A small geared motor turns the filter wheel in a spectrophotometer. This bracket holds the motor on the optical bench. Distances are from the motor's shaft axis and its mounting face; the wheel is in front.

- The bench top is 35 mm below the axis. It has M3 threads 10 mm behind the face, 23 mm to either side.
- Motor: body 28 mm across, centred 8 mm below the axis and 19 mm deep; its cable outlet reaches 25 mm below the axis. A boss 9 mm across stands 1.5 mm proud round the shaft. Two ears have holes 17.5 mm to either side, 8 mm below the axis.
- The wheel's hub begins 4 mm in front of the face.
- Light passes 20 mm above the axis and must stay clear.
- A 3 mm pin on the wheel circles at 26 mm radius, its tip 6 mm in front of the face. It needs a fixed stop directly below the axis.
- Motor torque: 0.034 N m.
- Stray light matters.
- 1,200 a year.

The motor needs an upright wall on a foot, so the bracket is a 56 mm length sawn from extruded 6063 angle. The section is 20 mm at the foot, 45 mm high and 3 mm thick. It is black anodised, since it stands beside the light path.

The upright ends 10 mm above the shaft's axis. That covers the motor's fixings and stays 10 mm below the centre of the light.

With a 3 mm wall, 1 mm remains between bracket and wheel hub. A 10 mm hole clears the motor's boss. The ears' screws come from the motor's side into M3 threads, with six turns in the wall.

The foot's 3.4 mm holes lie 23 mm to either side, 9 mm outside the motor's body, so a key reaches the screws with the motor in place.

A 2.98 mm reamed hole, 26 mm below the axis, takes a pressed pin as the wheel's stop. The motor pushes on it with only 34 / 26 = 1.3 N.

The part in CadQuery (millimetres):

```python
"""Filter bracket.

The origin is on the bench top, in the upright's front face, below the shaft's axis.
The axis is at z = 35 and the motor's mounting face at x = -3; the wheel is toward +x.
"""

import cadquery as cq

BEAM = 55
FILTER_ANGLE = (20, 45, 3)
FILTER_W = 56
FILTER_SCREWS = [(-13, -23), (-13, 23)]
WHEEL_R = 20
WHEEL_STOP_R = 26
EARS = [(-17.5, -8), (17.5, -8)]

foot, high, wall = FILTER_ANGLE

# A length of angle whose upright faces +x at x = 0.
bracket = (
    cq.Workplane("XZ")
    .polyline([(0, 0), (0, high), (-wall, high), (-wall, wall), (-foot, wall), (-foot, 0)])
    .close()
    .extrude(FILTER_W / 2, both=True)
    .copyWorkplane(cq.Workplane("XY", origin=(0, 0, wall)))
    .pushPoints(FILTER_SCREWS)
    .hole(3.4, wall)
)

face = cq.Workplane("YZ", origin=(0, 0, BEAM - WHEEL_R))
bracket = bracket.copyWorkplane(face)
for d, points in ((10, [(0, 0)]), (3, EARS), (2.98, [(0, -WHEEL_STOP_R)])):
    bracket = bracket.pushPoints(points).hole(d, wall)

result = bracket
```
